We need a 2 L reagent bottle to carry a hand-driven dosing pump. It holds acids, alkalis or solvents, but no hydrofluoric acid, and is autoclaved at 121 °C with the pump on.

The pump's nut is GL45 to DIN 168: thread 45 × 4 mm, neck bore 30 mm, 24 mm of free neck below the rim. A flat washer, 41.8 mm across, seals on the rim.

The spout ends 4 mm below the rim, 164.5 mm from the bottle's axis. A vessel 140 mm wide and 220 mm high must stand under it. The raised pump adds 370 mm above the rim, and 700 mm is the limit. An opened spout cap hangs 66 mm or more from the axis, down to 80 mm below the rim.

Users press down with 50 N. They read the contents from 600 to 1800 mL in steps of 200 mL. We need 8,000 a year.

Acids, solvents and 121 °C point to borosilicate glass; strong alkali etches it slowly. The bottle is blown in a mould together with its thread, then annealed to take out the stress that could crack it in the autoclave.

The body is 136 mm across with a 4 mm wall. That leaves 12,900 mm² inside, so 2 L stands about 155 mm deep and the rim can be at 260 mm. The spout then clears a 220 mm vessel by 36 mm, and the raised pump reaches 630 mm. A 140 mm vessel centred under the spout stays 26.5 mm from the body.

The shoulder slopes in to a radius of about 57 mm at 80 mm below the rim, clear of the hanging cap. The heel is rounded 20 mm outside and 16 mm inside, which keeps the wall even. The base is pushed up 7 mm, so the bottle stands on a ring and doesn't rock. Seven marks are cut 0.5 mm deep, with no ink for a solvent to remove. Marks alone don't tell a user 600 mL from 800, so the figures 600 to 1800 stand beside them, 6 mm high and raised 0.3 mm on the glass.

The part in CadQuery (millimetres):

```python
"""Bottle."""

import math
import cadquery as cq

RIM, BOTTLE_R, BOTTLE_WALL = 260, 68, 4
GL45 = 45
NECK_BORE = 30
PUSH_UP, HEEL = 7, 20
BOTTLE_OUTSIDE = [(0, PUSH_UP), (12, PUSH_UP, 40), (44, 0, 20), (BOTTLE_R, 0, HEEL), (BOTTLE_R, 165, 28), (61.5, 173.5, 2),
                  (61, 177, 2), (58, 178.5, 2), (GL45 / 2, 225.5, 14), (GL45 / 2, 231, 1), (24.5, 233.5, 2), (GL45 / 2, 236),
                  (GL45 / 2, RIM - 2), (20.5, RIM)]
BOTTLE_INSIDE = [(0, PUSH_UP + BOTTLE_WALL), (12.5, PUSH_UP + BOTTLE_WALL, 44), (44.5, BOTTLE_WALL, 16),
                 (BOTTLE_R - BOTTLE_WALL, BOTTLE_WALL, HEEL - BOTTLE_WALL), (BOTTLE_R - BOTTLE_WALL, 163.7, 24), (18.5, 224, 18),
                 (18, 248, 8), (NECK_BORE / 2, 255, 5), (NECK_BORE / 2, RIM)]
VOLUMES = range(600, 2000, 200)  # mL
MARKS = [9 + 1000 * ml / (math.pi * (BOTTLE_R - BOTTLE_WALL) ** 2) for ml in VOLUMES]
MARK_W = 1
MARK_DEPTH = 0.5
FIGURE_H, FIGURE_RAISE, FIGURE_X = 6, 0.3, 11  # the marks run out 8.2 from the middle
# Each digit is a block of 3 x 5 squares less these windows: (x, z, width, height)
WINDOWS = {"0": [(1, 1, 1, 3)], "1": [(0, 0, 1, 5), (2, 0, 1, 5)], "2": [(1, 1, 2, 1), (0, 3, 2, 1)],
           "4": [(0, 0, 2, 2), (1, 3, 1, 2)], "6": [(1, 1, 1, 1), (1, 3, 2, 1)], "8": [(1, 1, 1, 1), (1, 3, 1, 1)]}


def outline(plane, *points):
    """A closed outline on a plane; a third number rounds that corner."""
    corners = [p[:2] for p in points]
    sketch = cq.Sketch().polygon(corners + corners[:1])
    for p in points:
        if len(p) == 3:
            sketch.reset().vertices(cq.selectors.NearestToPointSelector((*p[:2], 0))).fillet(p[2])
    return cq.Workplane(plane).placeSketch(sketch.reset())


def turned(*points):
    return outline("XZ", *points).revolve(360, (0, 0, 0), (0, 1, 0))


def block(x, z, width, height):
    """A block through the bottle's front wall, from its lower left corner."""
    return cq.Workplane("XY", origin=(x, -BOTTLE_R, z)).box(width, BOTTLE_R, height, centered=False)


bottle = turned(*BOTTLE_OUTSIDE, *reversed(BOTTLE_INSIDE))
marks = (
    cq.Workplane("XY")
    .pushPoints([(0, -BOTTLE_R, z) for z in MARKS])  # 600 to 1800 mL
    .box(BOTTLE_R, 2 * MARK_DEPTH, MARK_W)
)

# Figures beside the marks, trimmed to stand evenly proud of the round wall
skin = cq.Workplane("XY").circle(BOTTLE_R + FIGURE_RAISE).circle(BOTTLE_R - 1).extrude(RIM)
square = FIGURE_H / 5
for ml, z in zip(VOLUMES, MARKS):
    for place, digit in enumerate(str(ml)):
        x, low = FIGURE_X + 4 * place * square, z - FIGURE_H / 2
        figure = block(x, low, 3 * square, FIGURE_H)
        for u, v, width, height in WINDOWS[digit]:
            figure = figure.cut(block(x + u * square, low + v * square, width * square, height * square))
        bottle = bottle.union(figure.intersect(skin))

result = bottle.cut(marks)
```
